A cam lock in the wall of an outdoor charger pulls the door onto its seal by hooking round a steel pin. This part holds that pin on the door.

- It stands in a steel channel on the door, 37 mm wide inside. Datum: the inner face of the channel's web and the inner face of its leg on the lock's side.
- Pin: stainless steel 304, parallel to the web and square to the channel's length, 19.1 mm from the web. Its 4.8 mm spigot goes through the part, and its 9 mm collar seats on a face 1.5 mm inside the leg.
- The cam is 3 mm thick, with its middle 7.3 mm beyond that face.
- The head of the cam's screw comes within 2.6 mm of the plane of that face.
- Pull on the pin: 250 N, away from the web.
- Damp outdoor air.
- 2,000 a year.

The pin must stand well above the channel's web and point sideways. An angle does this with one bend: a foot 30 mm long on the web, and a leg 30 mm high with a 5 mm hole for the pin's spigot. The foot fits between the channel's legs with room to weld it.

The cam pulls beside the leg, not in its plane. From the cam's middle to the leg's middle is 7.3 + 1.5 = 8.8 mm, so 250 N bends the leg with 2.2 N m. The part is 24 mm wide and 3 mm thick. At the pin's hole 19 mm of width is left, which has 28.5 mm³, and the bending stress is 77 MPa. The foot is bent harder. Its flat begins 6 mm behind the pin's face, so the lever there is 7.3 + 6 = 13.3 mm, and 3.3 N m on the full 36 mm³ make 92 MPa. S235 carries that two and a half times over, provided that the foot is welded along both sides right up to the bend; held at its far end alone, it would yield. S235 welds easily to the channel, and to the stainless pin with 309L filler. Bare, it would rust in damp air, so the angle is painted together with the door after welding.

The leg ends 10.9 mm past the pin's axis, with both corners rounded to 6 mm.

Laser cutting gives outline and hole in one go.

CAD program (CadQuery, mm):

```python
"""Lock keeper. An angle in the door's stiffener; the origin is the foot of its striker pin"""

import math
import cadquery as cq

T = 1.5  # cabinet sheet; every sheet is bent at an inner radius of its thickness
PIN_D = 6
PIN_SPIGOT = 5
PIN_PLAY = 0.2
STAY_T = 3
LOCK_Y = 52
CAM_REACH = 34
KEEPER_T = STAY_T
KEEPER_H = 24
STRIKER_DIP = 16
STRIKER_R = CAM_REACH - (PIN_D - PIN_PLAY) / 2
STRIKER_Y = LOCK_Y - STRIKER_R * math.cos(math.radians(STRIKER_DIP))

skin = 2 * T - STRIKER_Y
keeper = (
    cq.Workplane("XY")
    .polyline([
        (-30, skin),
        (0, skin),
        (0, skin + 30),
        (-KEEPER_T, skin + 30),
        (-KEEPER_T, skin + KEEPER_T),
        (-30, skin + KEEPER_T),
    ])
    .close()
    .extrude(KEEPER_H / 2, both=True)
)
keeper = keeper.edges("|Z and >X and <Y").fillet(2 * KEEPER_T)
keeper = keeper.edges(
    cq.selectors.NearestToPointSelector((-KEEPER_T, skin + KEEPER_T, 0))
).fillet(KEEPER_T)
keeper = keeper.edges("|X and >Y").fillet(6)
keeper = keeper.cut(cq.Workplane("YZ").circle(PIN_SPIGOT / 2).extrude(-KEEPER_T))

result = keeper
```
